In a two-tier locked cabinet, the doors' hinge arms swing through slots between the tiers. This part closes the lower bay so that nobody can reach in through those slots.

Heights are from the lower bay's floor.
- Bay: 425 mm deep, 364 mm wide, with aluminium walls at the front and both sides. The door frame stands at the rear.
- The door opening's top edge is at 283 mm.
- The arm slots in the door frame begin at 292 mm.
- A divider's upper guide rail, 9 mm wide, is glued along the middle of the underside, which must lie at 290 mm.
- Load: the rail, and goods knocked against it by hand.
- It is wiped with disinfectant, and crumbs or liquid must find no open joint.
- One per cabinet, 400 cabinets a year.

Only 2 mm lies between the underside at 290 and the slots at 292. Sheet of 1.5 mm fits there and leaves 0.5 mm. It carries almost nothing, so the thin sheet is enough. 5052 aluminium folds and spot welds well, and it can be coated together with the walls.

Flanges 19 mm high hang down at the front and both sides. After the bend each keeps 16 mm of flat for the welds, and sealant closes the joints. A spot weld in 1.5 mm aluminium is about 6 mm across and needs some 8 mm from its middle to the edge, and as much to the bend for the electrode. Flanges 12 mm high would keep only 9 mm of flat, which is 7 mm too little. At 19 mm they end at 272.5 mm, just clear of the divider's upright rail on the front wall, which ends at 272 mm.

The rear edge has no flange and butts on the door frame. Even at 12 mm high, a flange hanging there would end at 279.5 mm, which is 3.5 mm into the door opening. One turned upward would stand in the arms' way.

Sealant alone does not hold that edge well enough: a strip of it 100 mm wide, clamped at both side walls, bends about 6 mm under a push of 50 N. So it is also welded to the door frame, in short TIG runs along the lower edges of the arm slots. With a run at each slot's inner end, some 180 mm between the slots stays unwelded. The bend falls with the cube of the span, so the same strip then gives 6 × (180 / 364)³ = 0.7 mm. The beads must stay under 1 mm high, as the arms pass 2 mm above those edges.

CAD program (CadQuery, mm):

```python
"""Bay ceiling. It shuts the lower bay off from the slots of the doors' middle arms. Its top is at z = 0, which is 291.5 mm above the lower bay's floor, and its rear edge butts on the door frame."""

import math

import cadquery as cq

BAY_X = (-223, 202)
BAY_HALF = 182
LINER_T = 1.5
CEILING_FLANGE = 19  # overall; it leaves 16 mm of flat for the spot welds


def flange(root, out, turn, width, height, t):
    """A square flange; its inside radius is t. root: the middle of the bend's start on the sheet's outer face; height: overall."""
    inner, outer = t, 2 * t
    s = math.sqrt(0.5)
    plane = cq.Plane(root, out, cq.Vector(*out).cross(cq.Vector(*turn)))
    return (
        cq.Workplane(plane)
        .workplane(offset=-width / 2)
        .moveTo(0, 0)
        .threePointArc((outer * s, outer - outer * s), (outer, outer))
        .lineTo(outer, height)
        .lineTo(inner, height)
        .lineTo(inner, outer)
        .threePointArc((inner * s, outer - inner * s), (0, t))
        .close()
        .extrude(width)
    )


t = LINER_T
rear, front, side = BAY_X[0], BAY_X[1] - 2 * t, BAY_HALF - 2 * t

# the rear edge is TIG welded to the door frame along the arm slots, with beads under 1 mm high
ceiling = cq.Workplane("XY", origin=(rear, 0, -t)).box(front - rear, 2 * side, t, centered=(False, True, False))
ceiling = ceiling.union(flange((front, 0, 0), (1, 0, 0), (0, 0, -1), 2 * side, CEILING_FLANGE, t))
for way in (1, -1):
    ceiling = ceiling.union(
        flange(((rear + front) / 2, way * side, 0), (0, way, 0), (0, 0, -1), front - rear, CEILING_FLANGE, t)
    )

result = ceiling
```
